Please design the middle body of a 60 mm servo motor. It holds the stator and carries its heat, about 50 W, outward.

Datum: the shaft axis and the front joint face, z = 0; the rear joint face is at z = 57.5. The front flange centres on it with a spigot of 53.95 mm, the rear bracket with one of 54.95 mm, both 2.5 mm long. The steel stator pack, 55.09 mm across, enters from the rear and occupies z = 8 to 40. It must still grip at 100 °C and passes on 1.91 N m.

Four M3 tie screws run through at (26.6, 15.6) and every 90° from there. M5 mounting screws with 8.5 mm heads are driven past the body from behind, at (±24.75, ±24.75). On the +y side, phase leads leave by a 7 mm hole at z = 51, and an M3 earth screw sits at x = 15.5, z = 47.

Stay within 60 mm square. Hosed down; 20,000 a year.

A constant section with long screw holes suits an extrusion, so the frame is sawn from a 6063-T6 profile, then faced, bored, grooved and drilled. Aluminium also leads the heat away.

Each corner has a channel 11 mm deep with a 7 mm radius, which clears the M5 heads by about 1 mm. The wall left over the stator there is 2.27 mm. The tie screws run in 3.5 mm holes in the ears beside the channels.

The bore is 54 mm for the first 8 mm and 55 mm behind, and the step stops the stator. The pack's 0.09 mm of grip stresses the wall to about 0.09 / 55 x 69 GPa = 113 MPa, under a yield near 170 MPa. At 100 °C the aluminium outgrows the steel by about 0.05 mm, so 0.04 mm remains, or 0.01 mm with the bore at the top of H7.

Both registers have a groove 1.3 wide and 0.75 deep for a 1 mm O-ring. The earth hole is blind, so no water passes.

The part in build123d (millimetres):

```python
"""Frame.

z = 0 is the front joint face, and y points up. FRAME_Z, EARTH_Z, STACK_Z and the second figure of POWER_HOLE
are stations: distances behind the motor's mounting face, which lies 12 mm in front of z = 0.
"""

import math
from build123d import *

SIDE = 60
LAND = 38  # flat of each side, between two corner channels
CHANNEL_R = 7
EDGE_R = 0.8
EAR_X, EAR_Y = 26.6, 15.6  # screw holes in the ears beside the channels
EXTRUDED_HOLE = 3.5
SPIGOT_D = 54
RING_SEAT_AT = 0.9
RING_SEAT_W = 1.3
RING_SEAT_DEPTH = 0.75
LEAD_IN = 0.3
PITCH = {2: 0.4, 3: 0.5}
FRAME_Z, FRAME_L = 12, 57.5
POWER_HOLE = (7, 63)
EARTH_X, EARTH_Z = 15.5, 59
EARTH_TAP, EARTH_DRILL = 4.6, 5.4  # blind, so that no water passes
STACK_Z = 20
STATOR_D = 55


def turned(point, degrees):
    return tuple(Vector(*point).rotate(Axis.Z, degrees))[:2]


def lean(height, degrees):
    return height * math.tan(math.radians(degrees))


def around(count, start=0):
    return [start + 360 * k / count for k in range(count)]


TIE_HOLES = [turned((EAR_X, EAR_Y), a) for a in around(4)]


def profile(points):
    """Half the section of a round piece, from (radius, z) corners."""
    with BuildSketch(Plane.XZ) as sketch:
        Polygon(*points, align=None)
        if sketch.face().normal_at().Z < 0:
            add(-sketch.face(), mode=Mode.REPLACE)
    return sketch.sketch


def blind_hole(d, depth, thread=0, thread_depth=0):
    """A drilled hole down from z = 0 with the drill's point, tapped over thread_depth."""
    mouth = [(thread / 2, 0), (thread / 2, -thread_depth), (d / 2, -thread_depth)] if thread else [(d / 2, 0)]
    with BuildPart() as hole:
        revolve(profile([(0, 0), *mouth, (d / 2, -depth), (0, -depth - lean(d / 2, 31))]), Axis.Z)
    return hole.part


def tapped_hole(thread, thread_depth, depth):
    return blind_hole(thread - PITCH[thread], depth, thread, thread_depth)


def ring_seat(bore, z, inward):
    """(radius, z) corners of a register's mouth: lead-in, land and the groove for its O-ring."""
    r, near, far = bore / 2, z + inward * RING_SEAT_AT, z + inward * (RING_SEAT_AT + RING_SEAT_W)
    return [(r + LEAD_IN, z), (r, z + inward * LEAD_IN), (r, near), (r + RING_SEAT_DEPTH, near), (r + RING_SEAT_DEPTH, far), (r, far)]


def body_outline(inset=0, z=0):
    """The body's section: a square with four corner channels."""
    with BuildSketch(Plane.XY.offset(z)) as sketch:
        Rectangle(SIDE - 2 * inset, SIDE - 2 * inset)
        with GridLocations(SIDE, SIDE, 2, 2):
            RectangleRounded(SIDE - LAND + 2 * inset, SIDE - LAND + 2 * inset, CHANNEL_R + inset, mode=Mode.SUBTRACT)
        fillet([v for v in sketch.vertices() if max(abs(v.X), abs(v.Y)) > SIDE / 2 - inset - 0.01], EDGE_R)
    return sketch.sketch


def lead_hole(hole, start):
    """A lead's hole on the top face of a piece that begins at that station."""
    with BuildSketch(Plane((0, SIDE / 2, hole[1] - start), (1, 0, 0), (0, 1, 0))) as sketch:
        Circle(hole[0] / 2)
    return sketch.sketch


shoulder = STACK_Z - FRAME_Z
with BuildPart() as frame:
    extrude(body_outline(), amount=FRAME_L)
    with Locations(*TIE_HOLES):
        Hole(EXTRUDED_HOLE / 2)
    # Seat of the flange's spigot, and the stator's seat with its shoulder
    revolve(profile([
        (0, 0), *ring_seat(SPIGOT_D, 0, 1), (SPIGOT_D / 2, shoulder), (STATOR_D / 2, shoulder),
        *reversed(ring_seat(STATOR_D, FRAME_L, -1)), (0, FRAME_L)]), Axis.Z, mode=Mode.SUBTRACT)
    extrude(lead_hole(POWER_HOLE, FRAME_Z), amount=-SIDE / 4, mode=Mode.SUBTRACT)
    with Locations(Plane((EARTH_X, SIDE / 2, EARTH_Z - FRAME_Z), (1, 0, 0), (0, 1, 0))):
        add(tapped_hole(3, EARTH_TAP, EARTH_DRILL), mode=Mode.SUBTRACT)

result = frame.part
```
